M6 bolts cross the thin tubes of a lifting frame, and tightening them would dent the walls. We need a support inside.
- The tube is 40 mm square with 2 mm walls. The support goes in through a 10.5 mm hole in the near wall, stands on the inside of the far wall and ends level with the near wall's outer face.
- The far wall has a 6.6 mm hole, which the support must not fall through.
- The same piece is also slipped over M6 studs, where it holds a washer 38 mm above the part below.
- Each bolt or stud clamps with up to 6 kN.
- The frame is used indoors in damp air. 690 a year.

From the inside of the far wall to the near face is 40 - 2 = 38 mm, the same height that the studs ask for, so one length serves both jobs.

The outside is 10 mm, which leaves 0.5 mm in the entry hole and overlaps the 6.6 mm hole on all sides. A wall of 1.5 mm leaves a 7 mm bore, loose enough on an M6 thread to drop in by hand. The ring has 40 mm² of section, so 6 kN presses it with 150 MPa, below the 235 MPa at which S235 yields. A 1 mm wall would have 28 mm² and reach 212 MPa, with little left for a heavy hand on the spanner.

Plain steel tube is sawn square to length and zinc plated, since it sits where paint can't reach.

CAD program (CadQuery, mm):

```python
"""Frame sleeve."""

import cadquery as cq

CRUSH = {6: (10, 1.5), 10: (16, 2.5), 12: (18, 2.5)}  # diameter and wall of the sleeve round a bolt that crosses a tube
BAR = 40
BAR_WALL = 2


def crush_sleeve(d, long):
    outside, wall = CRUSH[d]
    return cq.Workplane("XY").circle(outside / 2).circle(outside / 2 - wall).extrude(-long)


def make_frame_sleeve():
    return crush_sleeve(6, BAR - BAR_WALL)


result = make_frame_sleeve()
```
